- In a prosthetic hand the index motor also swings the thumb. This gear passes the motion between two shafts that cross without meeting.
- Own shaft: 4 mm; its end stands 9.1 mm out of the last bearing's flange.
- Second shaft: 4 mm, at 78 degrees to the first, 11.61 mm from it where they pass. It must turn twice as fast.
- The mating pinion will be cut to suit the teeth chosen here.
- Torque: 0.6 N m at most, either way, when the thumb is blocked.
- Motion: half a turn to and fro, in lithium grease.
- The gear must keep its angle on the shaft, since it times the thumb to the index.
- Quantity: 100 a year.

Bevel gears need axes that meet, and these pass 11.61 mm apart, so I use crossed helical gears, which an ordinary hob cuts. The 78 degrees are shared equally: 39 degrees of helix on each gear, both left-handed.

With 20 teeth here and 10 on the pinion, a normal module of 0.6 gives centres of 0.6 × 30 / (2 cos 39°) = 11.58 mm. The remaining 0.03 mm is running clearance.

Such teeth touch almost at a point and slide as they turn. 16MnCr5, case-hardened, gives them a hard skin over a tough core. On a 7.7 mm pitch radius 0.6 N m is a turning force of about 80 N.

The toothed face is 5 mm wide, and a hub 8 mm across adds 4 mm, so the gear fills the shaft's end with 0.1 mm of play to the bearing. A 1.5 mm pin through hub and shaft keeps the timing, which a set screw could lose.

The model, in CadQuery:

```python
"""Cross gear."""

import math
import cadquery as cq

SPLAY = dict(index=-2, middle=1, ring=5, little=10)
PIVOT_D = 4
HUB_LENGTH = 4
PRESSURE_ANGLE = 20
BACKLASH = 0.025
OPPOSITION_SPLAY = 10
CROSS_MODULE, CROSS_TEETH, CROSS_FACE, CROSS_HUB, CROSS_GEAR_PIN = 0.6, (20, 10), 5, 8, 1.5
CROSS_HELIX = (90 - OPPOSITION_SPLAY + SPLAY["index"]) / 2  # both left-handed


def cos(degrees):
    return math.cos(math.radians(degrees))


def teeth(module, count, face, helix, backlash=BACKLASH):
    """An involute gear about z, with a tooth on +x in the middle of its face."""
    r = module * count / 2 / cos(helix)
    pressure = math.atan(math.tan(math.radians(PRESSURE_ANGLE)) / cos(helix))
    base, tip, root = r * math.cos(pressure), r + module, r - 1.25 * module
    twist, foot = math.degrees(face * math.tan(math.radians(helix)) / r), max(base, root + 0.1)

    def unwound(radius):
        a = math.acos(min(base / radius, 1))
        return math.tan(a) - a

    def half(radius):
        return math.pi / 2 / count - backlash / 2 / r / cos(helix) + unwound(r) - unwound(radius)

    def at(radius, side, k):
        angle = 2 * math.pi * k / count + side * half(radius) - math.radians(twist) / 2
        return radius * math.cos(angle), radius * math.sin(angle)

    middle = (2 * foot + tip) / 3
    profile = cq.Workplane("XY", origin=(0, 0, -face / 2)).moveTo(*at(root, -1, 0))
    for k in range(count):
        if k:
            profile = profile.lineTo(*at(root, -1, k))
        profile = (
            profile.lineTo(*at(foot, -1, k))
            .threePointArc(at(middle, -1, k), at(tip, -1, k))
            .lineTo(*at(tip, 1, k))
            .threePointArc(at(middle, 1, k), at(foot, 1, k))
            .lineTo(*at(root, 1, k))
        )
    return profile.close().twistExtrude(face, twist)


module = CROSS_MODULE
count = CROSS_TEETH[0]
face = CROSS_FACE
helix = -CROSS_HELIX
hub = CROSS_HUB
bore = PIVOT_D
pin = CROSS_GEAR_PIN

hub_body = cq.Workplane("XY", origin=(0, 0, face / 2)).circle(hub / 2).extrude(HUB_LENGTH)
bore_hole = cq.Workplane("XY").circle(bore / 2).extrude(8, both=True)
pin_hole = (
    cq.Workplane("YZ", origin=(0, 0, (face + HUB_LENGTH) / 2))
    .circle(pin / 2)
    .extrude(hub, both=True)
)

result = teeth(module, count, face, helix).union(hub_body).cut(bore_hole).cut(pin_hole)
```
